Please draw the nut that holds a rover's wheel. The hub's stem is 12 mm across with an M12 × 1 thread and stands 7 mm out of a nylon web, in which its hole is 12.4 mm wide. The nut sits in a round well, 27 mm across at the web and 30 mm at its mouth, where a socket spanner has to get round it. Users carry a 17 mm spanner. A screw head with a washer 9 mm wide stays on the stem's end when the nut comes off. In a skid turn the ground pushes the wheel sideways with about 55 N, 56 mm from its axis. It is used in dry fields, and 400 are needed a year.

The spanner sets the hexagon at 17 mm, a stock bar size. The nut is sawn from hexagon bar in aluminium 6061-T6, faced on both sides, tapped and anodised black. Across its corners it measures 19.6 mm, which leaves 3.7 mm all round in the well for the socket's wall.

It is 6 mm high. That gives six turns of the fine thread and lets the stem show by 1 mm, so the user can see that the nut is fully on.

Nylon creeps under a small contact, so the inner face stays a full hexagon. It bears on about 130 mm² outside the web's hole, and 55 N along the axis adds only 55 / 130 = 0.4 MPa to the clamping. Its tilt counts for more: if the nut's face took it all, 55 × 56 / 390 mm³ would add 8 MPa at the edge, which nylon still bears. Only the outer edge has the 1.5 mm chamfer, which takes off the corners and guides the spanner. The bore passes over the 9 mm washer, so the screw can stay where it is.

A plain thread and a plain face alone would not lock the nut: as the nylon creeps the clamping falls, and a wheel that runs both ways could then work it loose and come off. It is therefore set with medium thread locker, fresh each time it is refitted; the 17 mm spanner still undoes it. Nut and stem are both anodised, so the locker is of a grade that cures on such threads, and the rover stands until it has. Users carry a small bottle of it with the spanner.

The model, in build123d:

```python
"""Wheel nut."""

from build123d import *

ADAPTER_AF = 17
HEX_ROUND, HEX_CHAMFER = 20, 1.5  # the cone that takes the hexagon bar's corners
STEM_D = 12
WHEEL_NUT_H = 6  # the thin nut of such wheels, six full turns
UP = (Align.CENTER, Align.CENTER, Align.MIN)
CUT = Mode.SUBTRACT

with BuildPart() as nut:
    Cylinder(HEX_ROUND / 2, WHEEL_NUT_H, align=UP)
    chamfer(nut.edges().group_by(Axis.Z)[-1], HEX_CHAMFER)
    with BuildSketch():
        RegularPolygon(ADAPTER_AF / 2, 6, major_radius=False)
    extrude(amount=WHEEL_NUT_H, mode=Mode.INTERSECT)
    Cylinder(STEM_D / 2, WHEEL_NUT_H, align=UP, mode=CUT)  # M12 x 1, set with medium thread locker at each fitting

result = nut.part
```
